Two of these, 75 mm apart, form the frame of a small tracked robot. Each holds one gearmotor and one idler wheel, and supports the deck. The right one is driven at the front, the left one at the rear. 2,000 a year.

Datum: midway between the axles at axle height, on the inner face; X toward the motor, Y up, Z outward.
- Motor, on the inner face: shaft at (61.8, 0) in a boss of 12; M3 holes at X 48.4 and 75.2, Y -0.75 and 14.75. It must come out downward with the frame assembled.
- Idler: M4 bolt at (-61.8, 0), adjustable 8 outward and 2.5 inward. Its T-slot nut is 11.5 long, with a 4.8 wide rib, and the bolt sits 4 from the outer end.
- Cross ties: M3 at (±83.5, -4.3) and (±83.5, 11.2).
- Deck underside at Y 34.7. M3 screws at X -6, 5, 16 (right) or 6, -5, -16 (left), 15, 9 and 15 inward.
- The idler pulls 37 N at Z 30.5.
- Stay above Y -13 and within |X| 95.

The two sides differ only by being turned end for end. If the flange carries both sets of deck holes, six in all, one part does for both.

I cut it from 2 mm 5052-H32 and fold a 90 mm long flange inward, then anodise it dark. The idler's pull acts 28.5 mm from the outer face, a moment of 1,050 N mm. Averaged over the 39.7 mm of height left beside the slot that is about 40 MPa, with more at the slot's lips; in 1.5 mm sheet the average would be 70.

The motor's seat is a 12.4 mm slot open at the lower edge, so the boss passes down once the screws are out. The idler's slot is 5 mm wide and 24 long: the nut's 11.5, its 10.5 of travel, and 1 mm at each end for the corner radii. The nut's rib can't turn in it.

Relief slots end the bend cleanly. Beyond them the web's edge stays 0.3 mm below the flange's face, so the deck seats on the flange alone.

The part in OpenSCAD (millimetres):

```openscad
// Side plate. One plate serves both sides, turned end for end. X runs toward its motor, Y up from the axles, Z outward.

$fn = 96;
eps = 0.01;

M3_CLEAR = 3.4;
PITCH = 10.3;  // of the taut track, with the play of its pins drawn out
GROUSER_H = 3.2;
TEETH = 14;
RUN_PITCHES = 12;
WHEELBASE = RUN_PITCHES * PITCH;
WRAP_R = PITCH / 2 / tan(180 / TEETH);  // from a wheel's axis to the middle of a link
AXLE_Z = WRAP_R + GROUSER_H;
MID_X = -5;  // half way between the axles
GEARBOX_OFF = 7;
GEARBOX_PCD = 31;
BOSS_D = 12;
MOTOR_SCREW_ANGLES = [30, 150, 210, 330];
DECK_Z = 62;
DECK_T = 1.5;
DECK_SCREW_PATTERN = [[-11, 22.5], [0, 28.5], [11, 22.5]];  // into each side plate's flange
SIDE_T = 2;
SIDE_L = 176;
SIDE_GAP = 75;
SIDE_BOTTOM_Z = 15.5;
SIDE_CORNER_R = 4;
SIDE_CLIP = 15;
SIDE_Y = SIDE_GAP / 2;
SIDE_LOW = SIDE_BOTTOM_Z - AXLE_Z;
SIDE_HIGH = DECK_Z - DECK_T - AXLE_Z;
FLANGE_L = 90;
FLANGE_W = 22;
FLANGE_R = 2;
RELIEF_W = 2;
RELIEF_L = 6.5;
WEB_DROP = 0.3;  // the web's upper edge stays under the flange's face, so that the deck seats on the flange
TIE_SPAN = 167;
TIE_ZS = [21.5, 37];  // the pair at the tail is like that at the nose
TAKE_UP = 8;  // the idler's travel from a new, taut track: outward for 4 % of wear (a link less takes 5.2),
SLACKEN = 2.5;  // inward to close the track
AXLE_SLOT_W = 5;  // takes the rib of a T-slot nut for slot 5
AXLE_SLOT_R = 1;
SLOT_NUT_L = 11.5;
SLOT_NUT_END = 4;

MOTOR_SCREWS = [for (a = MOTOR_SCREW_ANGLES) [WHEELBASE / 2, GEARBOX_OFF] + GEARBOX_PCD / 2 * [cos(a), sin(a)]];
TIES = [for (side = [1, -1], z = TIE_ZS) [side * TIE_SPAN / 2, z - AXLE_Z]];
FLANGE_HOLES = [for (p = DECK_SCREW_PATTERN, side = [1, -1]) [side * (p[0] - MID_X), SIDE_Y - p[1]]];  // along the plate, in from its inner face
BOSS_SLOT = BOSS_D + 0.4;

bend_y = SIDE_HIGH - SIDE_T - FLANGE_R;

module round_outer(r) {
    offset(r = r) offset(delta = -r) children();
}

// upright, centred, with its length given between the centres of its ends
module slot(span, width) {
    hull()
        for (side = [1, -1])
            translate([0, side * span / 2]) circle(d = width);
}

module holes(places) {
    for (p = places)
        translate(p) circle(d = M3_CLEAR);
}

module web_blank() {
    top = SIDE_HIGH - WEB_DROP;
    round_outer(SIDE_CORNER_R)
        polygon([
            [-SIDE_L / 2, SIDE_LOW],
            [SIDE_L / 2, SIDE_LOW],
            [SIDE_L / 2, top - SIDE_CLIP],
            [SIDE_L / 2 - SIDE_CLIP, top],
            [-SIDE_L / 2 + SIDE_CLIP, top],
            [-SIDE_L / 2, top - SIDE_CLIP]
        ]);
}

module web() {
    difference() {
        round_outer(FLANGE_R)
            difference() {
                web_blank();
                translate([WHEELBASE / 2, SIDE_LOW])  // open below, so that a motor drops out of the built frame
                    slot(-2 * SIDE_LOW, BOSS_SLOT);
            }
        translate([0, SIDE_HIGH])
            square([FLANGE_L + RELIEF_W, 2 * (SIDE_HIGH - bend_y)], center = true);
        for (side = [1, -1])
            translate([side * (FLANGE_L + RELIEF_W) / 2, SIDE_HIGH])
                slot(2 * RELIEF_L - RELIEF_W, RELIEF_W);
        holes(MOTOR_SCREWS);
        holes(TIES);
        translate([-WHEELBASE / 2 - TAKE_UP - SLOT_NUT_END - AXLE_SLOT_R, -AXLE_SLOT_W / 2])  // the idler's nut slides here to tension the track, and can't turn
            round_outer(AXLE_SLOT_R)
                square([TAKE_UP + SLOT_NUT_L + SLACKEN + 2 * AXLE_SLOT_R, AXLE_SLOT_W]);
    }
}

// the bend and the flange in section, Y across and Z up
module flange_section() {
    steps = 24;
    outer_r = FLANGE_R + SIDE_T;
    polygon(concat(
        [[bend_y - eps, 0], [bend_y - eps, SIDE_T]],
        [for (i = [0 : steps]) let (a = 90 - 90 * i / steps) [bend_y + outer_r * cos(a), -FLANGE_R + outer_r * sin(a)]],
        [[SIDE_HIGH, -FLANGE_W], [SIDE_HIGH - SIDE_T, -FLANGE_W]],
        [for (i = [0 : steps]) let (a = 90 * i / steps) [bend_y + FLANGE_R * cos(a), -FLANGE_R + FLANGE_R * sin(a)]]
    ));
}

// the flange seen from above the deck's edge, X across and Z up
module flange_outline() {
    low = SIDE_T - FLANGE_W;
    difference() {
        hull() {
            for (side = [1, -1])
                translate([side * (FLANGE_L / 2 - FLANGE_R), low + FLANGE_R]) circle(r = FLANGE_R);
            translate([-FLANGE_L / 2, 0]) square([FLANGE_L, SIDE_T + eps]);
        }
        holes([for (p = FLANGE_HOLES) [p[0], -p[1]]]);
    }
}

module flange() {
    intersection() {
        rotate([90, 0, 90])
            linear_extrude(FLANGE_L + 2, center = true) flange_section();
        translate([0, SIDE_HIGH + 1, 0])
            rotate([90, 0, 0])
                linear_extrude(SIDE_HIGH - bend_y + 2) flange_outline();
    }
}

union() {
    linear_extrude(SIDE_T) web();
    flange();
}
```
